The torch of a welding robot is screwed to this part, which turns on the last reducer. A 24 mm torch cable runs through its middle.

- Datum: the face that the torch rests on, z = 0, z toward the torch.
- Torch: centred by a 55 mm bore and by a 45 mm diameter, held by six M4 screws on a 67 mm circle, one of them in line with the zeroing key; located in angle by a 4 mm pin, 39.5 mm from the axis and 75° counter-clockwise from that screw, seen from the torch.
- Reducer output: 80 mm across, face at z −14 mm, with six M5 threads on a 67 mm circle.
- A fixed sleeve, 28 mm outside, reaches up to z −12 mm.
- A fixed ring lies below z −22 mm. A 4 mm key, standing along the rim, must line up the two at zero.
- Load: 6 kg besides a 1.2 kg torch, 50 N m peak. Torches are changed often, amid spatter.
- 1,000 a year.

Torches come and go, so the M4 threads and the centring faces must not wear. I choose C45 steel, turned from bar, with nickel plating against rust.

Both screw circles are 67 mm, so I set the six M5 screws midway between the six M4 threads. The M5 heads sink 6 mm and stay below the torch face. Each holds 50 / (6 × 0.0335) = 250 N by friction, well within an M5 screw. The M4 threads are 10 mm deep.

A spigot of 54.98 mm, 3 mm high, and a 45 mm bore inside it centre the torch, and a reamed 4 mm hole sets its angle. The 30 mm bore clears the fixed sleeve by 1 mm all round. At the back a rim of 92 mm reaches 6 mm over the reducer's output and centres the flange. A groove in this rim, 4 mm wide and 2 mm deep, takes the zeroing key.

CAD program (CadQuery, mm):

```python
"""Tool flange."""

import math
import cadquery as cq

PITCH = {3: 0.5, 4: 0.7, 5: 0.8, 6: 1, 8: 1.25, 10: 1.5, 12: 1.75}
TAP_RUN_OUT = 2.5  # pitches of drilled hole under a blind thread
ZERO_KEY = 4  # at its zero, each axis takes a key across two keyways, or a pin through two reamed holes
TOOL_CIRCLE = 67
# hollow-wrist torch face: pilots 55 and 45, six M4
TOOL_FLANGE = [  # radius and height
    (40, -19.5), (40.5, -20), (45.5, -20), (46, -19.5),
    (46, -1), (45, 0), (27.49, 0),
    (27.49, 2.5), (26.99, 3), (23, 3), (22.5, 2.5),
    (22.5, -3), (15, -3), (15, -14), (40, -14),
]


def polar(radius, angle):
    return radius * math.cos(math.radians(angle)), radius * math.sin(math.radians(angle))


def turned(profile):
    """Revolves a profile of radii and heights about z."""
    return cq.Workplane("XZ").polyline(profile).close().revolve(360, (0, 0), (0, 1))


def blind_hole(d, depth, core, beyond):
    """A tapped or reamed hole from z = 0 downward, with the deeper drilled hole that goes before it."""
    bottom = -depth - beyond
    tip = bottom - core / 2 * math.tan(math.radians(20))
    return turned([(0, 0), (d / 2, 0), (d / 2, -depth), (core / 2, -depth), (core / 2, bottom), (0, tip)])


# tool threads
thread = blind_hole(4, 10, 4 - PITCH[4], TAP_RUN_OUT * PITCH[4]).val()
tool_taps = (
    cq.Workplane("XY")
    .polarArray(TOOL_CIRCLE / 2, 0, 360, 6)
    .eachpoint(lambda loc: thread.moved(loc))
)

# tool dowel hole
tool_dowel = blind_hole(4, 7, 4 - 0.2, 1).translate((*polar(39.5, 75), 0))

# zeroing keyway
zero_keyway = (
    cq.Workplane("YZ", origin=(44, 0, -16.5))
    .slot2D(13 + ZERO_KEY, ZERO_KEY, 90)
    .extrude(2.5)
)

result = (
    turned(TOOL_FLANGE)
    # screw holes and their seats
    .copyWorkplane(cq.Workplane("XY"))
    .polarArray(TOOL_CIRCLE / 2, 30, 360, 6)
    .cboreHole(5.5, 9.5, 6)
    .cut(tool_taps)
    .cut(tool_dowel)
    .cut(zero_keyway)
)
```
